The carrier is a reducer's slow output, and the robot arm bolts to it. Heights run from the reducer's rear face; angles from the first crank.

- Arm face at 84: 160 mm bore, 62 mm spigot. At 60, 180 and 300°: M8 at ±9 and ±21° on 142 mm, M10 at ±10° on 110 mm. One 8 mm dowel, radius 64, at -60°.
- Main bearing, 140 bore, heights 45.3 to 61.3. Seal on 160 mm, 62.5 to 72.5.
- Three cranks at radius 42, 120° apart: bearing cups 40 mm across, backs at 59.55, adjusting rings behind them; gears 68 mm across, heights 66 to 75.
- A separate rear plate meets it at 20, past two discs orbiting 1.5 mm. They have 42 mm crank bores and a 71.5 mm rim radius; leave 5 mm of disc everywhere.
- A 26 mm shaft passes the centre.
- 3,920 Nm in a stop, reversing; half passes to the plate.
- 5,000 a year.

The arm's loads and the link to the rear plate call for one stiff piece, with posts that reach through the discs. Ductile iron, sand cast, brings posts and pockets near to form; turning and milling finish them.

Each post widens outward between radii 29 and 63, with flanks at 38°. With 2 mm of clearance, the discs keep 5.9 mm beside the crank bores and 6.5 mm at the rim.

Each post takes two M10 screws, 23 mm deep, and an 8 mm dowel on a flat floor. The cup seats are 39.98 mm, a light press, so that reversing torque cannot shift a cup. A 34 mm bore leaves a shoulder for the adjusting ring. These seats are line-bored with the rear plate in place.

The gears sit in 69 mm pockets, stepped out to 70 round the teeth. That leaves 3 mm of wall under the seal's track.

CAD program (CadQuery, mm):

```python
"""Carrier."""

import math
import cadquery as cq

LENGTH = 84
EDGE = 0.5
LEAD_IN = 1
DRILL_POINT = 140
PITCH = {6: 1, 8: 1.25, 10: 1.5}
MODULE = 1.75
GEAR_TEETH = 38
PINION_TEETH = 10
CRANKS = 3
CRANK_R = MODULE * (GEAR_TEETH + PINION_TEETH) / 2
DISC_T = 12
DISC_PLAY = 0.1
MAIN_BORE = 140
MAIN_W = 16
MAIN_SEAT = MAIN_BORE + 0.02
SPACER_T = 1
PLATE_RIM = 4  # the rear plate's collar behind the spacer, which takes the tilt and the pull
BAND_Z, BAND_W = PLATE_RIM + SPACER_T + MAIN_W, 2 * DISC_T + 3 * DISC_PLAY
BAND_TOP = BAND_Z + BAND_W
OUTPUT_D = 160  # h7 pilot for the robot's arm, and the seal's track
SHOULDER_Z = BAND_TOP + MAIN_W
CARRIER_Z = BAND_TOP + 1
POCKET_D, POCKET_EDGE = 69, 0.3
POCKET_Z = 65
UNDERCUT_D, UNDERCUT_TOP = 70, 76  # the pocket's wall steps back round the gear
SPIGOT_D, SPIGOT_Z, SPIGOT_LEAD = 62, 75, 2.5  # H7 inner pilot
NOSE_D = 49
CENTRE_BORE = 36
LAND = 180 / CRANKS
OUTER_M, OUTER_R, OUTER_ANGLES = 8, 71, (-21, -9, 9, 21)  # PCD 142
INNER_M, INNER_R, INNER_ANGLES = 10, 55, (-10, 10)  # PCD 110
OUTER_DEPTH, INNER_DEPTH = 13, 16
LOCATOR_D, LOCATOR_R = 8, 64  # H7, for an ISO 8734 dowel
LOCATOR_DEPTH = 12
SINK = 1  # a hole's mouth is this much wider
POST_IN, POST_OUT, POST_CORNER = 29, 63, 8
POST_HALF_IN, POST_FLARE = 2, 38  # half width at the inner side, and the angle of the flanks
PLATE_T = BAND_Z - 1
SCREW_M = 10
SCREW_R = 53
SCREW_ANGLES = (-12, 12)
SCREW_DEPTH = 23
DOWEL_HOLE = 8
DOWEL_DEPTH = 12
DOWEL_RADII = (38, 38, 41)  # the odd one lets the plate on only as it was bored
TAPER_D = 40
TAPER_W = 13.25
CUP_SEAT = TAPER_D - 0.02  # N6: a light press, so that no cup crosses its seat when the torque reverses
CUP_SHOULDER_D = 34  # the front cup's shim lies on a shoulder of the carrier
WASHER_T = 1
SHIM_T = 1.2  # grades of 0.7 to 1.4 in steps of 0.01: the front one centres the crank on the discs, the rear one gives 0.02 of preload
FRONT_CONE_Z = BAND_TOP + WASHER_T
FRONT_SHIM_Z = FRONT_CONE_Z + TAPER_W
CUP_SHOULDER_Z = FRONT_SHIM_Z + SHIM_T


def polar(r, angle):
    return r * math.cos(math.radians(angle)), r * math.sin(math.radians(angle))


def on_lands(r, angles):
    """A pattern of holes, repeated on each land between two cranks."""
    return [polar(r, LAND + k * 360 / CRANKS + a) for k in range(CRANKS) for a in angles]


CRANK_SPOTS = [polar(CRANK_R, k * 360 / CRANKS) for k in range(CRANKS)]
OUTER_SPOTS, INNER_SPOTS = on_lands(OUTER_R, OUTER_ANGLES), on_lands(INNER_R, INNER_ANGLES)
LOCATOR_SPOT = polar(LOCATOR_R, -LAND)
SCREW_SPOTS = on_lands(SCREW_R, SCREW_ANGLES)
DOWEL_SPOTS = [polar(r, LAND + k * 360 / CRANKS) for k, r in enumerate(DOWEL_RADII)]


def turned(points):
    """A closed outline of (radius, height), revolved about Z."""
    return cq.Workplane("XZ").polyline(points).close().revolve(360, (0, 0, 0), (0, 1, 0))


def copies(tool, spots, z=0):
    """The tool at each of the spots, raised by z."""
    return (
        cq.Workplane("XY", origin=(0, 0, z))
        .pushPoints(spots)
        .eachpoint(lambda loc: tool.val().moved(loc), useLocalCoordinates=True)
    )


def point_length(d, angle=DRILL_POINT):
    return d / 2 / math.tan(math.radians(angle / 2))


def drilled_depth(m, depth):
    """How deep the tap drill goes under a thread of that depth."""
    return depth + 2.5 * PITCH[m]


def tap_drill(m):
    return round(m - PITCH[m] + 0.01, 1)


def reamer_drill(d):
    return round(d - 0.2, 1)


def blind_hole(d, depth, drill, drilled, angle=DRILL_POINT):
    """A tapped or reamed hole under z = 0: mouth, full size, and the drill's end."""
    return turned([(0, 0), ((d + SINK) / 2, 0), (d / 2, -SINK / 2), (d / 2, -depth), (drill / 2, -depth),
                   (drill / 2, -drilled), (0, -drilled - point_length(drill, angle))])


def tapped_hole(m, depth):
    return blind_hole(m, depth, tap_drill(m), drilled_depth(m, depth))


def reamed_hole(d, depth):
    return blind_hole(d, depth, reamer_drill(d), depth + 1)


def make_post():
    """One post, on +X."""
    height = CARRIER_Z - PLATE_T
    half_in = POST_HALF_IN + POST_CORNER / 2
    half_out = half_in + (POST_OUT - POST_IN) * math.tan(math.radians(POST_FLARE))
    base = cq.Workplane("XY", origin=(0, 0, PLATE_T))
    return (
        base.polyline([(POST_IN, -half_in), (POST_OUT, -half_out), (POST_OUT + 1, 0), (POST_OUT, half_out), (POST_IN, half_in)])
        .close()
        .extrude(height)
        .intersect(cq.Workplane("XY", origin=(0, 0, PLATE_T)).circle(POST_OUT).extrude(height))
        .edges("|Z")
        .filter(lambda e: abs(e.Center().y) > 1)
        .fillet(POST_CORNER)
    )


def crank_bore(z0, wall):
    """A seat for a cup, which goes in at z0; wall is the rest of the bore as (radius, height)."""
    return turned([(0, z0), (CUP_SEAT / 2 + EDGE, z0), (CUP_SEAT / 2, z0 + EDGE), *wall, (0, wall[-1][1])])


seat, track, spigot = MAIN_SEAT / 2, OUTPUT_D / 2, SPIGOT_D / 2
bore = crank_bore(CARRIER_Z, [(CUP_SEAT / 2, CUP_SHOULDER_Z), (CUP_SHOULDER_D / 2, CUP_SHOULDER_Z), (CUP_SHOULDER_D / 2, POCKET_Z)])
pocket = turned([(0, POCKET_Z), (UNDERCUT_D / 2, POCKET_Z), (UNDERCUT_D / 2, UNDERCUT_TOP), (POCKET_D / 2, UNDERCUT_TOP),
                 (POCKET_D / 2, LENGTH - POCKET_EDGE), (POCKET_D / 2 + POCKET_EDGE, LENGTH), (0, LENGTH)])
outer_hole, inner_hole, screw_hole = tapped_hole(OUTER_M, OUTER_DEPTH), tapped_hole(INNER_M, INNER_DEPTH), tapped_hole(SCREW_M, SCREW_DEPTH)
locator_hole, dowel_hole = reamed_hole(LOCATOR_D, LOCATOR_DEPTH), blind_hole(DOWEL_HOLE, DOWEL_DEPTH - EDGE, reamer_drill(DOWEL_HOLE), DOWEL_DEPTH, 180)
post = make_post()

part = turned([(CENTRE_BORE / 2, CARRIER_Z), (seat - LEAD_IN, CARRIER_Z), (seat, CARRIER_Z + LEAD_IN), (seat, SHOULDER_Z),
               (track - EDGE, SHOULDER_Z), (track, SHOULDER_Z + EDGE), (track, LENGTH - LEAD_IN), (track - LEAD_IN, LENGTH),
               (spigot + EDGE, LENGTH), (spigot, LENGTH - SPIGOT_LEAD), (spigot, SPIGOT_Z), (NOSE_D / 2, SPIGOT_Z),
               (NOSE_D / 2, POCKET_Z), (CENTRE_BORE / 2, POCKET_Z)])
for k in range(CRANKS):  # posts, which pass through the discs
    part = part.union(post.rotate((0, 0, 0), (0, 0, 1), LAND + k * 360 / CRANKS))
part = part.cut(copies(pocket, CRANK_SPOTS)).cut(copies(bore, CRANK_SPOTS))
for spots, hole in ((OUTER_SPOTS, outer_hole), (INNER_SPOTS, inner_hole), ([LOCATOR_SPOT], locator_hole)):
    part = part.cut(copies(hole, spots, LENGTH))
for spots, hole in ((SCREW_SPOTS, screw_hole), (DOWEL_SPOTS, dowel_hole)):
    part = part.cut(copies(hole.rotate((0, 0, 0), (1, 0, 0), 180), spots, PLATE_T))

result = part
```
